A steering servo's output shaft turns the horn and also the position sensor. The maker needs 10,000 a year and hobs nothing finer than module 0.3. Heights from the shaft's lower end, mm:

- Ball bearings, bore 6, at 0-2.5 and 10.1-12.6; the upper needs a shoulder beneath it.
- Gear wheel at 3.2-7.7, fitted from above. Its hole is a hexagon, 6.6 across flats, with corners rounded to ⌀7.23.
- Sensor shaft from below: ⌀3 with flats 2 apart, 2.5 deep, without play.
- A ⌀13 wheel turns at 8.2-9.7, its axis 9.94 away.
- A ⌀6 sealing ring lies on the upper bearing. The case ends at 14.2.
- Horn above it: standard 25-tooth spline, ⌀5.8, M3 screw.
- Stall: 1.18 N m, with 59 N sideways at 15.9.

The horn's spline is too fine for the maker's hobs, so the shaft is metal injection moulded in stainless 304, spline included. The journals are ground to 5.99 mm and slide into both bearings.

An 8 mm flange stops the gear wheel from below. The wheel slides down over a 6.5 mm collar onto a hexagon whose corners, at 7.3 mm, grip by 0.07 mm. The collar's top is the upper bearing's shoulder, and its side clears the neighbouring wheel by about 0.2 mm.

The weakest section in torsion is the spline's root, 5.17 mm across round the 3 mm thread. It sees 1,180 x 2.585 / 62 = 49 MPa, which 304 bears easily.

The lower slot is 1.97 mm wide and grips the sensor's flats by 0.03 mm. Its round ends centre the sensor. A 1.8 mm core hole runs on above it to 7.4 mm. The tip stands at 18 mm.

CAD program (CadQuery, mm):

```python
"""Output shaft, drawn at its height in the servo: its lower end, the brief's zero, is at z = 13.1."""

import math
import cadquery as cq

lead_in = 0.3
running_play = 0.02
edge_break = 0.1
gear_gap = 0.2
output_z = 16.3
output_t = 4.5
spline, spline_angle, spline_d, spline_z, tip_z = (0.22, 25, 0.5), 30, 5.8, 26.9, 31.1  # 25T servo horn spline
horn_thread, horn_drill, horn_depth, horn_drill_depth, horn_sink = 3, 2.5, 6, 7.8, 3.8  # M3 horn screw
collar_d = 6.5
flange_d = 8
hub_flats = 6.6
hub_d = 7.3
core_hole_d, core_hole_z = 1.8, 20.5
bearing_w = 2.5
low_bearing_z, high_bearing_z, journal_d = 13.1, 23.2, 5.99  # the shaft slides into both bearings
slot_depth, slot_grip, slot_round_play, chip_room = 2.8, 0.03, 0.03, 0.5  # the slot grips the potentiometer's flats
pot_shaft = 3
pot_flats = 2


def polar(r, angle):
    return r * math.cos(math.radians(angle)), r * math.sin(math.radians(angle))


low_bearing_top = low_bearing_z + bearing_w


def level(z):
    return cq.Workplane("XY", origin=(0, 0, z))


def teeth(plan, gear, pressure_angle, outside):
    """Involute teeth, the first on +X."""
    module, count, shift = gear
    angle, pitch = math.radians(pressure_angle), module * count / 2
    base, root, tip = pitch * math.cos(angle), pitch - module * (1.25 - shift), outside / 2
    thick = module * (math.pi / 2 + 2 * shift * math.tan(angle))

    def flank(r, side, turn):
        roll = math.acos(base / r)
        half = thick / (2 * pitch) + math.tan(angle) - angle - math.tan(roll) + roll
        return polar(r, turn + side * math.degrees(half))

    middle = root + 0.4 * (tip - root)
    plan = plan.moveTo(*flank(root, -1, 0))
    for k in range(count):
        turn = 360 * k / count
        plan = (
            plan.threePointArc(flank(middle, -1, turn), flank(tip, -1, turn))
            .threePointArc(polar(tip, turn), flank(tip, 1, turn))
            .threePointArc(flank(middle, 1, turn), flank(root, 1, turn))
            .threePointArc(polar(root, turn + 180 / count), flank(root, -1, turn + 360 / count))
        )
    return plan.close()


def flatted(plan, d, flats):
    r, y = d / 2, flats / 2
    x = math.sqrt(r**2 - y**2)
    return (
        plan.moveTo(-x, -y)
        .lineTo(x, -y)
        .threePointArc((r, 0), (x, y))
        .lineTo(-x, y)
        .threePointArc((-r, 0), (-x, -y))
        .close()
    )


def pot_slot(plan, wider=0):
    """Tight on the potentiometer's flats; its round ends centre the potentiometer's shaft."""
    return flatted(plan, pot_shaft + slot_round_play + wider, pot_flats - slot_grip + wider)


journal, collar, flange, nose = journal_d / 2, collar_d / 2, flange_d / 2, spline_d / 2

shaft = (
    cq.Workplane("XZ")
    .polyline([
        (0, low_bearing_z), (journal - gear_gap, low_bearing_z), (journal, low_bearing_z + gear_gap), (journal, low_bearing_top), (collar, low_bearing_top),
        (flange, low_bearing_top + gear_gap), (flange, output_z), (collar, output_z), (collar, high_bearing_z), (journal, high_bearing_z),
        (journal, spline_z - gear_gap), (nose, spline_z), (nose, tip_z - lead_in), (nose - lead_in, tip_z), (0, tip_z),
    ])
    .close()
    .revolve(360, (0, 0, 0), (0, 1, 0))
)

hub = (
    level(output_z)
    .polygon(6, hub_flats / math.cos(math.pi / 6))
    .extrude(output_t)
    .intersect(level(output_z).circle(hub_d / 2).extrude(output_t))
)
shaft = shaft.union(hub)

spline_gaps = teeth(level(spline_z).circle(flange), spline, spline_angle, spline_d + running_play).extrude(tip_z - spline_z)
shaft = shaft.cut(spline_gaps)

shaft = (
    shaft.faces(">Z").workplane().cskHole(horn_thread, horn_sink, 90, horn_depth)
    .faces(">Z").workplane().hole(horn_drill, horn_drill_depth)
)

slot_lead_in = pot_slot(
    pot_slot(level(low_bearing_z), 2 * gear_gap).workplane(offset=lead_in)
).loft(ruled=True)
shaft = (
    shaft.cut(pot_slot(level(low_bearing_z)).extrude(slot_depth))
    .cut(pot_slot(level(low_bearing_z), -edge_break).extrude(slot_depth + chip_room))
    .cut(slot_lead_in)
    .cut(level(low_bearing_z).circle(core_hole_d / 2).extrude(core_hole_z - low_bearing_z))
)

result = shaft
```
